A travelling beam is steadied by a guide block well ahead of it. This arm joins the two on the right side. Quantity: 60 a year.

Datum: centre of the block's top face.

- The beam's flat front face is 425 mm behind. It is a tube from 10 to 190 mm above datum, with 20 mm corner radii.
- A 10 mm floor plate closes the arm below. Its upper face is 41 mm above datum at a point 70 mm ahead, and falls 2° toward the beam.
- A boss, 76 mm wide and 110 mm long, rises through the floor to 60 mm. Four M8 cap screws on a 50 mm square sit on it and must be reached from above.
- At one end of travel a fixed frame plate reaches to 45 mm behind datum. Its outer face is 155 mm inboard.
- The frame passes 310 mm overhead.
- The block takes 2.5 kN up or down.

Stiffness counts here, so I make a hollow box that widens toward the beam. One 6 mm S235 blank is laser-cut and bent into roof, nose and two sides; the floor plate closes it, and it is welded to the beam.

It is 170 mm wide at the nose and 318 mm at the beam. An arm of full width all along would strike the frame plate, so the inner side slants. Where that plate ends, the side is still about 55 mm clear of it.

The roof climbs from 100 to 164 mm above the block, just under the start of the tube's corner radius, so the weld lies on flat steel.

At the beam the moment is 2.5 kN · 425 mm = 1.06 kN·m. Over a depth of about 140 mm that puts 7.6 kN in the 318 x 6 mm roof, or 4 N/mm².

Four 24 mm holes let a key and the screws through. A fifth lies 48 mm outboard.

The part in CadQuery (millimetres):

```python
"""Right arm.

The datum, the centre of the block's top face, lies at x = 555, y = 385, z = 945.
x points outboard, y toward the beam and z up.
"""

from math import degrees, hypot, radians, tan
import cadquery as cq

Y_RAIL_X = 555
Y_BLOCK_HOLES = (-25, 25)
ARM_BLOCK_Y = 385
BEAM_Y = (810, 1070)
ARM_NOSE_Y, ARM_NOSE_X, ARM_ROOT_X, ARM_OUTER_X = 315, 490, 342, 660
ARM_NOSE_Z, ARM_ROOT_Z, ARM_WALL = 1045, 1109, 6
ARM_RISE = (ARM_ROOT_Z - ARM_NOSE_Z) / (BEAM_Y[0] - ARM_NOSE_Y)
ARM_PLUG_D, ARM_PLUG_AT = 24, [*((x, y) for x in Y_BLOCK_HOLES for y in Y_BLOCK_HOLES), (48, 0)]  # four lie over the block's screws
ARM_SOLE_Z = 986
ARM_SOLE_SLOPE = 2


def sides_of(loop):
    return list(zip(loop, loop[1:] + loop[:1]))


def normal_of(loop):
    return (loop[1] - loop[0]).cross(loop[2] - loop[1]).normalized()


def set_back(loop, normal, backs):
    """The loop with each side moved inward by its own amount."""
    ways = [(b - a).normalized() for a, b in sides_of(loop)]
    points = []
    for k, corner in enumerate(loop):
        before = corner + normal.cross(ways[k - 1]) * backs[k - 1]
        after = corner + normal.cross(ways[k]) * backs[k]
        turn = ways[k - 1].cross(ways[k]).dot(normal)
        points.append(before + ways[k - 1] * ((after - before).cross(ways[k]).dot(normal) / turn))
    return points


def plate(loop, normal, t):
    return cq.Solid.extrudeLinear(cq.Wire.makePolygon(loop, close=True), [], normal * -t)


def fold(t, top, foot, seam=0.2):
    """One bent blank of thickness t: a top with a wall bent down from each side but the last.

    top and foot are the sharp corners of the outer face. The corners between the walls are open seams.
    """
    r = t  # inner radius of the bends
    top, foot = [cq.Vector(*p) for p in top], [cq.Vector(*p) for p in foot]
    up = normal_of(top)
    walls = [[foot[k], foot[k + 1], top[k + 1], top[k]] for k in range(len(top) - 1)]
    normals = [normal_of(wall) for wall in walls]
    bends = [up.getAngle(normal) for normal in normals]
    backs = [tan(angle / 2) * (r + t) for angle in bends]
    seams = [0, *(tan(m.getAngle(n) / 2) * t + seam for m, n in zip(normals, normals[1:])), 0]

    top_flat = set_back(top, up, [*backs, 0])
    solids = [plate(top_flat, up, t)]
    for k, (wall, normal) in enumerate(zip(walls, normals)):
        flat = set_back(wall, normal, [0, seams[k + 1], backs[k], seams[k]])
        solids.append(plate(flat, normal, t))

        # the bend runs where both flats reach it
        a, b = sides_of(top_flat)[k]
        way = (b - a).normalized()
        a, b = a + way * max((flat[3] - a).dot(way), 0), b + way * min((flat[2] - b).dot(way), 0)
        section = cq.Wire.makePolygon([a, b, b - up * t, a - up * t], close=True)
        centre = a - up * (r + t)
        solids.append(cq.Solid.revolve(section, [], degrees(bends[k]), centre, centre + way))
    return cq.Workplane(obj=solids[0].fuse(*solids[1:], tol=1e-4).clean())


def roof(x, y):
    return (x, y, ARM_NOSE_Z + (y - ARM_NOSE_Y) * ARM_RISE)


def sole(x, y):
    return (x, y, ARM_SOLE_Z - (y - ARM_NOSE_Y) * tan(radians(ARM_SOLE_SLOPE)))


plan = [(ARM_ROOT_X, BEAM_Y[0] - 1.8), (ARM_NOSE_X, ARM_NOSE_Y), (ARM_OUTER_X, ARM_NOSE_Y)]
top = [*(roof(*p) for p in plan), roof(ARM_OUTER_X, BEAM_Y[0] - 0.8)]
foot = [*(sole(*p) for p in plan), sole(ARM_OUTER_X, BEAM_Y[0])]

plugs = (
    cq.Workplane(cq.Plane(roof(Y_RAIL_X, ARM_BLOCK_Y), (1, 0, 0), (0, -ARM_RISE, 1)))
    .pushPoints([(x, y * hypot(1, ARM_RISE)) for x, y in ARM_PLUG_AT])
    .circle(ARM_PLUG_D / 2)
    .extrude(1.5 * ARM_WALL, both=True)
)

result = fold(ARM_WALL, top, foot).cut(plugs)
```
